A palletizing robot is lifted by two fork pockets, one on each side of its base. Each pocket is carried by two of these parts.

Take the midpoint between two M16 threads in the base's pad as datum. The threads lie 40 mm apart, across the part. The flat pad reaches 31 mm inboard and 61 mm outboard. The pocket is a steel tube 240 mm wide, with its near side 30 mm outboard. It lies on top, and its height may follow your part up to 40 mm above the pad. Inboard of the threads 40 mm is free.

The whole machine, 2.34 t with its stand, may hang from four lifting eyes on the pockets, 195 mm outboard of the threads. Four slings on a stiff machine don't pull alike, so two eyes, diagonally opposite, must be able to carry it all, with 11.45 kN each. The two parts under a pocket stand 340 mm apart, and each eye lies 100 mm beyond the nearer one along the pocket. That part takes up to 11.45 kN × 440/340 = 14.8 kN upward. Indoors. We build 150 robots a year, with four of these on each.

Lifting bends this part upward about its screws: 14.8 kN × 195 mm = 2.9 kN m. The weakest section runs through the two screw holes.

A flat bar of S235, 100 × 30 mm, keeps 65 mm of width there. Its modulus is 65 × 30²/6 = 9,750 mm³, and the stress 296 MPa. The yield strength is 225 MPa up to 40 mm of thickness, so that bar is too weak by a third: it may bend for good when two slings carry the machine. This one is therefore 120 × 40 mm. That gives 85 × 40²/6 = 22,667 mm³ and 127 MPa, which leaves room for a jerk of the hoist. The pocket's designer is asked to set it 40 mm above the pad, as high as it may lie, and to take M16 × 65 screws, which reach 25 mm into the base.

The bar is 300 mm long. It starts 30 mm inboard of the screws, so that it has a heel to press on the pad, and ends flush with the pocket's outer side, so the tube is carried over its full width. S235 welds to the pocket without preheating.

The shape is a sawn length with two 17.5 mm holes, drilled straight through for M16 screws. Tumbling takes the sharp edges off before welding and painting.

The model, in CadQuery:

```python
"""Pocket bar."""

import cadquery as cq

CLEAR = {3: 3.4, 4: 4.5, 5: 5.5, 6: 6.6, 8: 9, 10: 11, 12: 13.5, 16: 17.5, 20: 22}  # ISO 273 medium


def grid_of(xs, ys):
    return [(x, y) for x in xs for y in ys]


def both(size, middle=0):
    return (middle - size, middle + size)


BAR_L = 300
BAR_W = 120
BAR_T = 40  # bears the lift when only two slings carry the machine
BAR_SCREWS, BAR_END = grid_of((0,), both(20)), 30

result = (
    cq.Workplane("XY")
    .box(BAR_L, BAR_W, BAR_T, centered=(False, True, False))
    .translate((-BAR_END, 0, 0))
    .faces(">Z")
    .workplane(origin=(0, 0, BAR_T))
    .pushPoints(BAR_SCREWS)
    .hole(CLEAR[16])
)
```
